- Outer half of a toy rider's left arm. The upper arm hangs from the shoulder, and the forearm reaches forward to a handlebar. Rigid, no joints.
- Datum: craft centre plane x 0, ground z 0, nose toward -y, mm.
- Inner half: the joint is the plane x = 27.9 + 0.29y - 0.1z. It carries 1.3 pegs along x, 1.6 long, at (y 1.5, z 75) and (-15, 76).
- Shared outline on that plane: 12 wide at the shoulder, elbow near (0, 75), forearm 10 high, tapering to 7 before the wrist, fingers ending near (-35, 72).
- Torso: its screw face is at x 14.8 on (6, 99.8). A 1.7 x 10 screw with a 3.2 head comes through both halves from outside and needs at least 3 of thread there.
- Handlebar: 3 thick, at y -30, z 75.
- It should be light. 50,000 a year.

Since the arm only has to look right and stay on, it is a 1 mm ABS shell, moulded against the slanted joint plane. That plane follows the arm as it swings inward to the bar, so both halves stay shallow and leave a two-plate mould easily.

The shell rises 4 to 5 mm from the plane along most of its length. It dips at the wrist to form a cuff, then swells into a glove that curls over the front of the bar. The shoulder end is domed.

The screw's head sits in a 3.6 mm pocket at x 21.7, about 2 mm outside the joint. With the pocket's floor at x 21.2, the brief's 10 mm screw would reach x 11.2, which is 3.6 mm into the torso, but its last 1.4 mm is the point. That would leave 2.2 mm of full thread, 0.8 mm short of the 3 needed. Sinking the pocket by that 0.8 mm would thin its floor to 0.2 mm at one side, because the joint slants. So the shoulder takes a 1.7 x 12, which the lead engineer is asked to list there in place of the 10 before the arm is made: in the pocket as it now lies, a 10 would have only 1.7 mm of full thread. The 12 reaches x 9.7, 0.7 mm short of the end of the torso's hole at x 9, and has 3.7 mm of full thread there. From x 21.2 it would stop only 0.2 mm short, less than its length may vary. The hips keep their 10 mm screws: a 12 would run past the end of the hole there. A post round the pocket carries the clamping force to the inner half.

Two more posts are bored 1.5 mm for the pegs and 2 mm deep, so the pegs never hold the glue joint open.

The model, in CadQuery:

```python
"""Left arm outer."""

import math
import cadquery as cq

WALL = 0.9  # ABS walls
DRAFT = 1
BORE_DRAFT = 0.6
BIG_CLEAR = 1.9
BIG_POCKET = 3.6
LIMB_WALL = 1
SHELL_DRAFT = 3
SHOULDER, SHOULDER_X = (6, 99.8), 14.8
PEG_D, PEG_H, PEG_POST_D = 1.3, 1.6, 3.4
ARM = [(11.9, 99.8, 0, 99.8, 4.6), (9.8, 93, -0.7, 92.6, 4), (8.3, 85.5, -1.6, 85.5, 3.9), (7.2, 78, -2.4, 81.5, 3.9), (4.8, 71.5, -3.3, 80.3, 4), (-2.5, 69.8, -5, 79.9, 4), (-11, 71.2, -12, 79.8, 3.9),
       (-19.6, 73.2, -19.4, 79.9, 3.8), (-22.2, 75.1, -21.8, 79.5, 3.1), (-26.5, 76.2, -26.5, 81, 4.4), (-30.5, 76.8, -31.8, 81.5, 4.9), (-32.6, 75.4, -36.4, 78, 4.7), (-33, 73.8, -37.3, 74.3, 4.2)]
ARM_DOMES, ARM_PLANE, ARM_PEGS = (6, 2), (27.9, 0.29, -0.1), [(1.5, 75), (-15, 76)]  # the plane: x = a + b y + c z


def slope(angle):
    return math.tan(math.radians(angle))


def post(spot, d, root, tip, draft=DRAFT):
    """A round boss or core pin along x through the point y, z, d across at its tip and widening to its root."""
    high = abs(tip - root)
    start, way = cq.Vector(root, *spot), cq.Vector(tip - root, 0, 0)
    if draft:
        return cq.Solid.makeCone(d / 2 + high * slope(draft), d / 2, high, start, way)
    return cq.Solid.makeCylinder(d / 2, high, start, way)


def eased(rows, step, span):
    """Rows at even steps, on curves that pass through the given ones without overshooting; span gives the distance between two."""
    gaps = [span(a, b) for a, b in zip(rows, rows[1:])]
    rates = [[(v - u) / h for u, v in zip(a, b)] for a, b, h in zip(rows, rows[1:], gaps)]
    turns = [rates[0], *([2 * p * q / (p + q) if p * q > 0 else 0 for p, q in zip(a, b)] for a, b in zip(rates, rates[1:])), rates[-1]]
    marks = [sum(gaps[:k]) for k in range(len(gaps) + 1)]
    count, out = round(sum(gaps) / step), []
    for i in range(count + 1):
        s = marks[-1] * i / count
        k = min(sum(m <= s for m in marks) - 1, len(gaps) - 1)
        t, h = (s - marks[k]) / gaps[k], gaps[k]
        out.append([(1 + 2 * t) * (1 - t) ** 2 * a + t * (1 - t) ** 2 * h * p + t * t * (3 - 2 * t) * b + t * t * (t - 1) * h * q
                    for a, b, p, q in zip(rows[k], rows[k + 1], turns[k], turns[k + 1])])
    return out


def level(y, z):
    return ARM_PLANE[0] + ARM_PLANE[1] * y + ARM_PLANE[2] * z


def dome(rung, toward, depth):
    """Rungs that round off the end of a limb."""
    middle = cq.Vector((rung[0] + rung[2]) / 2, (rung[1] + rung[3]) / 2)
    half = cq.Vector((rung[0] - rung[2]) / 2, (rung[1] - rung[3]) / 2)
    out = cq.Vector(half.y, -half.x).normalized()
    out = out * math.copysign(1, out.dot(middle - cq.Vector((toward[0] + toward[2]) / 2, (toward[1] + toward[3]) / 2)))
    rungs = []
    for angle in (16, 32, 47, 61, 73, 83):
        size = math.cos(math.radians(angle))
        at = middle + out * (depth * math.sin(math.radians(angle)))
        one, other = at + half * size, at - half * size
        rungs.append([one.x, one.y, other.x, other.y, rung[4] * size])
    return rungs


def sculpted(inset, full=2.2):
    """A smooth half body that rises from its rungs on a parting plane, inset from the outside. It runs on a little past that plane."""
    rungs = eased(ARM, 2.2, lambda a, b: max(math.dist(a[:2], b[:2]), math.dist(a[2:4], b[2:4])))
    if inset:
        inner = []
        for k, rung in enumerate(rungs):
            before, after = rungs[max(k - 1, 0)], rungs[min(k + 1, len(rungs) - 1)]
            one, other = cq.Vector(*rung[:2]), cq.Vector(*rung[2:4])
            inward = (other - one).normalized()
            runs = [cq.Vector(after[i] - before[i], after[i + 1] - before[i + 1]) for i in (0, 2)]
            steps = [inset / max(abs(run.normalized().cross(inward).z), 0.7) for run in runs]
            rise = (after[4] - before[4]) / ((runs[0] + runs[1]).Length / 2)
            one, other = one + inward * steps[0], other - inward * steps[1]
            inner.append([one.x, one.y, other.x, other.y, rung[4] - inset * math.hypot(1, rise)])
        rungs = inner
    first = dome(rungs[0], rungs[1], ARM_DOMES[0] - inset)
    last = dome(rungs[-1], rungs[-2], ARM_DOMES[1] - inset)
    sections = []
    for y0, z0, y1, z1, crown in first[::-1] + rungs + last:
        points = []
        for k in range(-1, 12):
            turn = math.pi * min(max(k, 0), 10) / 10
            high = abs(math.sin(turn)) ** (2 / full) if 0 <= k <= 10 else -0.25
            u = math.copysign(abs(math.cos(turn)) ** (2 / full), math.cos(turn)) * (1 - high * slope(SHELL_DRAFT) * 2)
            y, z = (y0 + y1 + u * (y0 - y1)) / 2, (z0 + z1 + u * (z0 - z1)) / 2
            points.append(cq.Vector(level(y, z) + crown * high, y, z))
        arch = cq.Edge.makeSpline(points, parameters=[-0.75, *range(11), 10.75])
        sections.append(cq.Wire.assembleEdges([arch, cq.Edge.makeLine(points[-1], points[0])]))
    return cq.Solid.makeLoft(sections)


# What stands inside the shell
inside = [post(spot, d, level(*spot) + 10, level(*spot) - 3, BORE_DRAFT)
          for spot, d in [*((spot, PEG_POST_D) for spot in ARM_PEGS), (SHOULDER, BIG_POCKET + 2 * WALL)]]
room = sculpted(LIMB_WALL).cut(*inside)

# All that lies on the inner side of the parting plane
beyond = (
    cq.Workplane(cq.Plane(origin=(level(*SHOULDER), *SHOULDER), normal=(-1, ARM_PLANE[1], ARM_PLANE[2])))
    .rect(300, 300)
    .extrude(60)
)

# Where the head of the limb's screw bears
seat = round(level(*SHOULDER) + 2, 1)  # the arm's screw is 12 long

# The holes from outside and from inside
holes = [
    post(SHOULDER, BIG_CLEAR, SHOULDER_X - 2, SHOULDER_X + 12, 0),
    post(SHOULDER, BIG_POCKET, SHOULDER_X + 14, seat),
    *(post(spot, PEG_D + 0.2, level(*spot) - 2, level(*spot) + PEG_H + 0.4, 0) for spot in ARM_PEGS),
]

result = cq.Workplane(obj=sculpted(0)).cut(room, clean=False).cut(beyond, clean=False)
for hole in holes:
    result = result.cut(hole, clean=False)
```
